One piece at the rear of an 80,000 rpm shaft must clamp the rear bearing, shield it and house the clamping springs. Stations run rearward in mm from the bearing's inner ring. The shaft offers an 8.004 mm ground seat to 3, then M8 x 0.5 left-hand from 4 to its end at 8.5. Disc springs, up to 8.01 mm across when flat, lie behind it on a loose seat 1.4 mm thick, as far as 22.5. There a drawbar nut begins, 8 mm across, with a 10.5 mm head from 26.1 to 28.5 that has two flats 7 mm apart. The nut must stop after 1.1 mm of forward travel and must not turn under 0.5 Nm when a collet is screwed in. The bearing's surround is 19.01 mm in bore. A pad that does not turn, 13 mm across, comes forward to 27.7. The rotor is balanced after assembly. Yearly need: 1,000.

Anything off centre here shakes the whole rotor, so the cup is guided by a ground 8.010 mm pilot with 0.006 mm of play, not by its thread. It is turned from 42CrMo4, hardened to 50 HRC and ground. The 8.02 mm spring bore still clears the discs when they are flat.

An 18.4 mm disc, 1 mm thick, covers the bearing and leaves 0.3 mm all round. The body is 10.5 mm outside, a wall of 1.24 mm. The last 7 mm are 12.5 mm across, as stock for trimming the balance.

A slot 7.1 mm wide and 2.5 mm deep leaves two ears, which hold the nut by its flats. At 0.5 Nm each bears 500 / 7.8 = 64 N. The slot's floor lies at 25 mm, so the nut's head lands after 1.1 mm. A blade in the same slot tightens the cup. It ends at 27.5 mm, 0.2 mm short of the pad.

CAD program (build123d, mm):

```python
"""Spring cup. Its z = 0 is the face on the bearing's inner ring; the Z_ stations count from the shaft's nose, 115 mm further forward."""

from build123d import *

CUP_THREAD = (8, 0.5)
RELIEF, UNDERCUT = 1, 0.4  # run-out of the thread and of the grinding wheel: width, depth on the diameter
REAR_BORE = 8
BEARING_B = 6
REAR_SEAT = REAR_BORE + 0.004
PILOT_PLAY, PILOT_L = 0.006, 3  # the cup is a nut on the shaft; a ground bore centres it on the bearing's seat
Z_REAR_BEARING = 109
Z_CUP = Z_REAR_BEARING + BEARING_B
Z_REAR_THREAD = Z_CUP + PILOT_L + RELIEF
DISC_OD = 8
DISC_T = 0.4
DISC_CONE = 0.1
DISC_PAIRS = 14
SEAT_T = 1.4  # the loose seat between the shaft's end and the discs is ground to suit their stack, which sets the clamping force
CUP_D, CUP_BORE = 10.5, DISC_OD + 0.02  # the ground bore centres discs and nut
SHIELD_D, SHIELD_T, TRIM_D = 18.4, 1, 12.5  # a disc covers the rear bearing; the band at the rear is stock to trim the balance
CUP_SLOT = 7.1
EARS_L = 2.5
Z_SHAFT_END = Z_REAR_THREAD + 4.5
Z_DISCS = Z_SHAFT_END + SEAT_T
Z_NUT = Z_DISCS + DISC_PAIRS * (2 * DISC_T + DISC_CONE)
Z_CUP_END = Z_NUT + 2.5
Z_EARS = Z_CUP_END + EARS_L


def steps(start, *rows, inside=False):
    """Points (diameter, z) of a turned outline from rows (diameter or a cone's two, end station, front chamfer, rear chamfer)."""
    points, z, way = [], 0, 2 if inside else -2
    for d, end, front, rear in [(*row, 0, 0)[:4] for row in rows]:
        (a, b), end = d if isinstance(d, tuple) else (d, d), end - start
        points += [(a + way * front, z), (a, z + front), (b, end - rear), (b + way * rear, end)]
        z = end
    return list(dict.fromkeys((round(d, 3), round(z, 3)) for d, z in points))


def bores(start, *rows):
    return steps(start, *rows, inside=True)


CUP_OUT = steps(Z_CUP, (CUP_D, Z_CUP + 0.5), (SHIELD_D, Z_CUP + 0.5 + SHIELD_T), (CUP_D, Z_NUT - 2), (TRIM_D, Z_EARS, 0, 0.2))
CUP_IN = bores(Z_CUP, (REAR_SEAT + PILOT_PLAY, Z_REAR_THREAD - RELIEF, 0.2), (REAR_BORE + UNDERCUT, Z_REAR_THREAD), (CUP_THREAD[0], Z_SHAFT_END - RELIEF / 2),
               (REAR_BORE + UNDERCUT, Z_SHAFT_END + RELIEF / 2), (CUP_BORE, Z_EARS, 0, 0.2))
UP = (Align.CENTER, Align.CENTER, Align.MIN)


def section(outside, inside=None):
    """Half the section of a round piece."""
    inside = inside or [(0, outside[0][1]), (0, outside[-1][1])]
    with BuildSketch(Plane.XZ) as sketch:
        Polygon(*[(d / 2, z) for d, z in outside + inside[::-1]], align=None)
    return sketch.sketch


with BuildPart() as cup:
    revolve(section(CUP_OUT, CUP_IN), Axis.Z)
    with Locations((0, 0, Z_CUP_END - Z_CUP)):  # the slot also takes the blade that tightens the cup
        Box(CUP_SLOT, TRIM_D, EARS_L, align=UP, mode=Mode.SUBTRACT)

result = cup.part
```
